To show people where a robot's front corner is, a lamp lens fills a window in its 3 mm cover. From the base's middle on the floor (x left, y to the tail), the cover's outside lies at y = −340 and x = 300 with a corner radius of 35 mm, and the window, 13.2 mm high with round ends, is centred at z = 289 and runs round the corner from x = 240.9 to y = −275.9. An LED strip, 40 × 8 × 3 mm, is to lie flat against the lens's back on the side face, from y = −304 to −264, so that its last 12 mm pass behind the cover. It works indoors, takes light knocks, and 50 are needed a year.

The lens must scatter light, follow a bend and fit a window closely. Translucent resin, printed, does all three without a mould and needs no paint.

It is 13 mm high, which leaves 0.1 mm all round for the adhesive that holds it.

The lens is 3 mm thick like the cover, but set back by 0.5 mm. Its outside is then sheltered from scrapes. Its back stands 0.5 mm proud of the cover's inner face, so the LED strip beds on the lens and its overlapping end clears the cover.

The corner radii are 34.5 mm outside and 31.5 mm inside, so the thickness stays even round the bend.

The part in build123d (millimetres):

```python
"""Corner lamp left."""

import functools
from build123d import *

BASE_PLAN = ((-300, -340), (300, -340), (300, 120), (235, 340), (-235, 340), (-300, 120))
BASE_CORNER, BASE_WALL = 35, 3
LAMP_Z, LAMP_H, LAMP_X, LAMP_Y = 289, 13, 241, -276
Z = Vector(0, 0, 1)


def outline(points, plane=Plane.XY, radius=0):
    """A polygon; a third number rounds that corner."""
    turn = sum(a[0] * b[1] - a[1] * b[0] for a, b in zip(points, [*points[1:], points[0]]))
    with BuildSketch(plane) as sketch:
        Polygon(*(p[:2] for p in (points if turn > 0 else points[::-1])), align=None)
        for p in points:
            if r := p[2] if len(p) > 2 else radius:
                fillet(sketch.vertices().sort_by_distance((*p[:2], 0))[0], r)
    return sketch.sketch


def inset(points, d):
    """A convex polygon, drawn counter-clockwise, with every side moved in by d."""
    out = []
    for a, p, b in zip([points[-1], *points], points, [*points[1:], points[0]]):
        m, n = (Z.cross(Vector(*v) - Vector(*u)).normalized() for u, v in ((a, p), (p, b)))
        out.append(tuple(Vector(*p) + (m + n) * (d / (1 + m.dot(n))))[:2])
    return out


def flat(y):
    """A sketch plane with x and z as its axes; a negative extrusion goes toward +y."""
    return Plane.XZ.offset(-y)


def plan(d, z):
    return outline(inset(BASE_PLAN, d), Plane.XY.offset(z), max(BASE_CORNER - d, 12.5))


def lamp_window(grow):
    with BuildPart() as window:
        with BuildSketch(flat(-360)):
            with Locations((LAMP_X + 50, LAMP_Z)):
                SlotOverall(100 + 2 * grow, LAMP_H + 2 * grow)
        extrude(amount=-100)
        with BuildSketch(Plane.YZ):
            with Locations((LAMP_Y - 50, LAMP_Z)):
                SlotOverall(100 + 2 * grow, LAMP_H + 2 * grow + 0.02)
        extrude(amount=360, mode=Mode.INTERSECT)
    return window.part


@functools.cache
def make_corner_lamp_left():
    with BuildPart() as lens:
        extrude(plan(0.5, LAMP_Z), LAMP_H, both=True)
        extrude(plan(BASE_WALL + 0.5, LAMP_Z), LAMP_H, both=True, mode=Mode.SUBTRACT)
        add(lamp_window(0), mode=Mode.INTERSECT)
    return lens.part


result = make_corner_lamp_left()
```
